This open-topped box keeps a pool cleaner's battery and motors dry at 3 m depth. Datum: floor z = 0, machine centre, front −y; mm.

- Lid: closes at z 164 on a 3 mm seal cord, with 14 screws of 3.5 round the edge.
- Two gearmotors, 37 across, 78 long: faces at x ±111.1, shafts at y −123.8, z 89, cases centred 7 further back. Three M3 screws each, on a 31 circle round the case, at 0 and ±60° from the rear. Each shaft leaves through a 22 × 7 bearing and a 24 × 7 seal.
- Lithium battery, 132 × 57 × 70, centred at y −67.5; its clamp is screwed at x ±79.
- Stands at z 19.7 on screws at (±96, −102), (±96, −50) and pegs at (0, −102), (70, −102).
- Room: x ±146; basket behind at y −14; in front a hood slopes from y −126, z 61 to y −151, z 99.
- 50,000 a year.

At 3 m the water presses with 29 kPa, which is 530 N on the upright part of the front wall alone. That wall passes only 0.6 mm from the gearmotors, so stiffness matters more than strength.

The box is injection moulded in PC-ABS of flame class V0, because of the lithium cells. The walls are 3 mm with round edges. Five ribs at 26 mm run round front, floor and rear. Where the hood leaves no room for them, gussets inside carry on under the motors. Two deep ribs on each end wall keep the shafts in line.

Bearing and seal seats are moulded with stock and then bored, since draft would spoil their fit. The motors' screws have counterbores for O-rings. The lid's groove is 4 × 2.3 mm and squeezes the cord by 23%. Low ribs cradle the battery. Of the two peg holes one is a slot, so the pegs can't jam.

The part in build123d (millimetres):

```python
"""Dry box."""

import math
from build123d import *

WALL = 2.7
DRAFT = 0.6
X, Y, Z = Vector(1, 0, 0), Vector(0, 1, 0), Vector(0, 0, 1)
SIDES = (1, -1)
AXLE_Y, AXLE_Z = 155, 71
MODULE = 2
RING_TEETH = 48
PINION_TEETH = 12
CENTRES = MODULE * (RING_TEETH - PINION_TEETH) / 2
PEG = 5
DRIVE_ANGLE = 30  # the motor's pinion, above the level behind the axle
DRIVE_Y = -AXLE_Y + CENTRES * math.cos(math.radians(DRIVE_ANGLE))
DRIVE_Z = AXLE_Z + CENTRES * math.sin(math.radians(DRIVE_ANGLE))
FLOOR_Z = 14
BALLAST = 3
BOX_HALF, BOX_FRONT, BOX_REAR, BOX_FLOOR, BOX_TOP, BOX_WALL = 112, -136.6, -35, 31, 164, 3  # inside sizes
BOX_COVE = 2.5  # the inside round along the floor and the front wall's folds
BOX_PEGS = ((0, -102), (70, -102))
BOX_FEET = [(x, y) for x in (-96, 96) for y in (-102, -50)]
BOX_RIB_PITCH, BOX_RIB, END_RIB, FLOOR_RIB = 26, 13, 24, 10  # ribs against the water's pressure, and how far they reach from the inside
END_SCREWS = (-88, -50)
BOX_SCREWS = [(x, y) for x in (-104, -52, 0, 52, 104) for y in (BOX_FRONT - 10.5, BOX_REAR + 10.5)] + [(s * (BOX_HALF + 10.5), y) for s in SIDES for y in END_SCREWS]
GROOVE = (4, 2.3)
MOTOR_X = 111.1
MOTOR_D = 37
MOTOR_OFFSET = 7
MOTOR_PCD = 31
MOTOR_PAD = 4.2
SEAT = 22
SEAL_SEAT = 24
SEAT_WIDTH = 7
SEAT_BOSS = 29
BEARING_BORE = SEAT - 0.02
BATTERY, BATTERY_Y, CLAMP_X = (132, 57, 70), -67.5, 79
RING_SEATS = {3: (5.5, 0.75), 4: (7.7, 1.15), 12: (15.7, 1.15)}  # by thread: diameter and depth of the counterbore that squeezes its O-ring by a quarter


def polar(r, degrees):
    return r * math.cos(math.radians(degrees)), r * math.sin(math.radians(degrees))


def lean(height, degrees=DRAFT):
    return abs(height) * math.tan(math.radians(degrees))


def post(at, way, d, length, draft=DRAFT):
    """A round boss or core pin, d at its root and thinner toward its tip."""
    plane = Plane(origin=at, z_dir=way)
    return Solid.make_cone(d / 2, d / 2 - lean(length, draft), length, plane) if draft else Solid.make_cylinder(d / 2, length, plane)


def outline(points, radius=0):
    """A closed outline in XY, with its corners rounded."""
    wire = Wire.make_polygon([(u, v, 0) for u, v in points])
    return Face(wire).fillet_2d(radius, wire.vertices()).outer_wire() if radius else wire


def frame(us, vs, radius=0, inset=0):
    (u0, u1), (v0, v1) = sorted(us), sorted(vs)
    return outline([(u0 + inset, v0 + inset), (u1 - inset, v0 + inset), (u1 - inset, v1 - inset), (u0 + inset, v1 - inset)], radius and radius - inset)


def slab(xs, ys, zs, radius=0, draft=DRAFT):
    """A rib, pad or pocket: xs by ys at the first z, drawn in toward the second."""
    return Solid.make_loft([Pos(0, 0, z) * frame(xs, ys, radius, lean(z - zs[0], draft)) for z in zs], True)


def across(points, xs, radius=0):
    """A (y, z) outline drawn out along x."""
    return Solid.extrude(Face(Plane.YZ.offset(xs[0]) * outline(points, radius)), X * (xs[1] - xs[0]))


def along(wire, ys):
    """An (x, z) outline drawn out along y."""
    return Solid.extrude(Face(Plane.XZ.offset(-ys[0]) * wire), Y * (ys[1] - ys[0]))


def turned(points):
    """An (r, z) outline revolved about z."""
    return Solid.revolve(Face(Plane.XZ * outline(points)), 360, Axis.Z)


def peg_hole(depth, slotted):
    """Of each pair of holes for pegs, one is a slot along x."""
    r = PEG / 2 + 0.05
    return slab((-r - 0.6, r + 0.6), (-r, r), (0, depth), r - 0.2) if slotted else post((0, 0, 0), Z, 2 * r, depth)


def box_plan(out):
    return (-BOX_HALF - out, BOX_HALF + out), (BOX_FRONT - out, BOX_REAR + out)


def box_body(out, top=BOX_TOP):
    """The box's room, grown by out, with round edges; its lower front edge is cut back for the brush hood."""
    def plan(z):
        (_, half), ys = box_plan(out + lean(1, 0.55) * (z - BOX_TOP))
        return half, *ys

    floor, knee = BOX_FLOOR - out, 83 - 0.3 * out
    corners = [(plan(top)[1], top), (plan(knee)[1], knee), (-121.8 - out, 61.6 - 0.3 * out), (-121.4 - out, floor), (plan(floor)[2], floor), (plan(top)[2], top)]
    side = Face(Plane.YZ.offset(-130) * outline(corners))
    side = side.fillet_2d(BOX_COVE + out, [v for v in side.vertices() if v.Z < top - 1])
    body = (Solid.extrude(side, X * 260) & along(outline([(s * plan(z)[0], z) for s, z in ((1, floor - 1), (1, top + 1), (-1, top + 1), (-1, floor - 1))]), (-200, 0))).solid()
    return body.fillet(1.5 + out, [e for e in body.edges() if abs(e.center().X) > 100 and e.center().Z < top - 1])


def motor_screws():
    return [(DRIVE_Y + MOTOR_OFFSET + u, DRIVE_Z + v) for u, v in (polar(MOTOR_PCD / 2, a) for a in (-60, 0, 60))]


def ring_seat(at, way, thread):
    """A counterbore for an O-ring under a head, which itself bears on the wall."""
    d, depth = RING_SEATS[thread]
    return post(Vector(at) - way * depth, way, d, depth + 3, 0)


def shaft_port(side, stock=0):
    """Seat for bearing and seal, the motor's pilot hole and its three screw holes."""
    at = lambda x, y=DRIVE_Y, z=DRIVE_Z: (side * x, y, z)
    seat = Plane(origin=at(MOTOR_X), z_dir=X * side) * seat_cut(MOTOR_PAD, stock)
    return [seat, *(post(at(MOTOR_X, y, z), X * side, 3.3, 30, 0) + ring_seat(at(MOTOR_X + MOTOR_PAD, y, z), X * side, 3) for y, z in motor_screws())]


def seat_cut(floor, stock=0):
    """The seats of a bearing (N7) and a seal (H8). They are moulded with draft and this much stock, and then bored."""
    step, mouth, taper = floor + SEAT_WIDTH, floor + 2 * SEAT_WIDTH, lean(SEAT_WIDTH) if stock else 0
    bearing, seal = BEARING_BORE / 2 - stock, SEAL_SEAT / 2 - stock
    return turned([(0, 0), (6.95, 0), (7, floor), (bearing - taper, floor), (bearing, step - 0.4 - stock), (bearing + stock + 0.4, step), (seal - taper, step),
                   (seal, mouth - 0.6 - stock), (SEAL_SEAT / 2 + 0.6, mouth), (SEAL_SEAT / 2 + 0.6, mouth + 2), (0, mouth + 2)])


stock = 0

feet = FLOOR_Z + WALL + BALLAST
with BuildPart() as box:
    add([box_body(BOX_WALL), slab(*box_plan(15), (BOX_TOP, BOX_TOP - 4.2), 14)])
    add([post((x, y, BOX_TOP - 4.2), -Z, 8, 8) for x, y in BOX_SCREWS] + [post((x, y, BOX_FLOOR - BOX_WALL), -Z, 9.4, BOX_FLOOR - BOX_WALL - feet) for x, y in (*BOX_FEET, *BOX_PEGS)])
    # ribs against the water's pressure: five run round front, floor and rear, cut back for the brush hood; those on the ends keep the motors' shafts in line
    top, under, keel, frames = BOX_TOP - 4, BOX_FLOOR - BOX_WALL, BOX_FLOOR - FLOOR_RIB, [BOX_RIB_PITCH * k for k in range(-2, 3)]
    reach = across([(-152, BOX_TOP), (-152, 104), (-122, 58), (-122, BOX_FLOOR), (-118, keel), (BOX_REAR + BOX_WALL, keel), (BOX_REAR + BOX_RIB, BOX_FLOOR), (BOX_REAR + BOX_RIB + 1, BOX_TOP)], (-BOX_HALF, BOX_HALF))
    add([slab((x - 2, x + 2), box_plan(BOX_RIB)[1], (top, feet), draft=0.52) & reach for x in frames])
    add([slab((x - 2, x + 2), (BOX_REAR - 2, BOX_REAR + BOX_RIB), (top, under), draft=0.52) for x in (-3 * BOX_RIB_PITCH, 3 * BOX_RIB_PITCH)])
    add([slab((s * (BOX_HALF - 2), s * (BOX_HALF + END_RIB)), (y - 2, y + 2), (BOX_TOP, under), draft=0.52) for s in SIDES for y in END_SCREWS])
    for s in SIDES:
        add([post((s * BOX_HALF, DRIVE_Y, DRIVE_Z), X * s, SEAT_BOSS, MOTOR_X + MOTOR_PAD + 2 * SEAT_WIDTH - BOX_HALF),
             *(post((s * BOX_HALF, y, z), X * s, 8, MOTOR_X + MOTOR_PAD - BOX_HALF) for y, z in motor_screws())])
    # inside: three square-standing pads for each gearmotor, the battery's cradle, and bosses
    inner = [post((s * MOTOR_X, y, z), X * s, 6, 2, 0) for s in SIDES for y, z in motor_screws()]
    inner += [post((x, y, BOX_FLOOR), Z, 9.4, 4.5) for x, y in BOX_FEET] + [post((s * CLAMP_X, BATTERY_Y, BOX_FLOOR), Z, 7.4, 9) for s in SIDES]
    front = BATTERY_Y - BATTERY[1] / 2 - 0.3
    inner += [slab((frames[0] - 3, frames[-1] + 3), (front - 1.8, front), (BOX_FLOOR, BOX_FLOOR + 8))]
    inner += [slab((s * (BATTERY[0] / 2 + 0.3), s * (BATTERY[0] / 2 + 2.1)), (BATTERY_Y - 22, BATTERY_Y + 22), (BOX_FLOOR, BOX_FLOOR + 8)) for s in SIDES]
    inner += [slab((x - 1, x + 1), (BATTERY_Y + BATTERY[1] / 2 + 0.3, BOX_REAR + 1), (BOX_FLOOR, BOX_FLOOR + 20)) for x in (-40, 40)]
    # gussets under the gearmotors carry the five ribs past the hood, so that the front wall stays clear of the motors at 3 m
    gusset_top = DRIVE_Z - MOTOR_D / 2 - 1.5
    gusset = across([(BOX_FRONT, BOX_FLOOR), (BOX_FRONT, gusset_top), (front - 12, gusset_top), (front - 1, BOX_FLOOR + 7), (front - 1, BOX_FLOOR)], (-BOX_HALF, BOX_HALF))
    inner += [gusset & slab((x - 1.2, x + 1.2), (BOX_FRONT - 1, front), (BOX_FLOOR, DRIVE_Z)) for x in frames]
    add(box_body(0, BOX_TOP + 1) - inner, mode=Mode.SUBTRACT)
    with BuildSketch(Plane.XY.offset(BOX_TOP)):
        with Locations((0, (BOX_FRONT + BOX_REAR) / 2)):
            for out, mode in ((2 + GROOVE[0], Mode.ADD), (2, Mode.SUBTRACT)):
                RectangleRounded(2 * (BOX_HALF + out), BOX_REAR - BOX_FRONT + 2 * out, 4 + out, mode=mode)
    extrude(amount=-GROOVE[1], mode=Mode.SUBTRACT)
    holes = [post((x, y, BOX_TOP), -Z, 2.9, 10.4) for x, y in BOX_SCREWS] + [post((x, y, feet), Z, 3.45, 13) for x, y in BOX_FEET]
    holes += [post((s * CLAMP_X, BATTERY_Y, BOX_FLOOR + 9), -Z, 2.8, 9, 0) for s in SIDES] + [Pos(x, y, feet) * peg_hole(7, k) for k, (x, y) in enumerate(BOX_PEGS)]
    add(holes + shaft_port(1, stock) + shaft_port(-1, stock), mode=Mode.SUBTRACT)

result = box.part
```
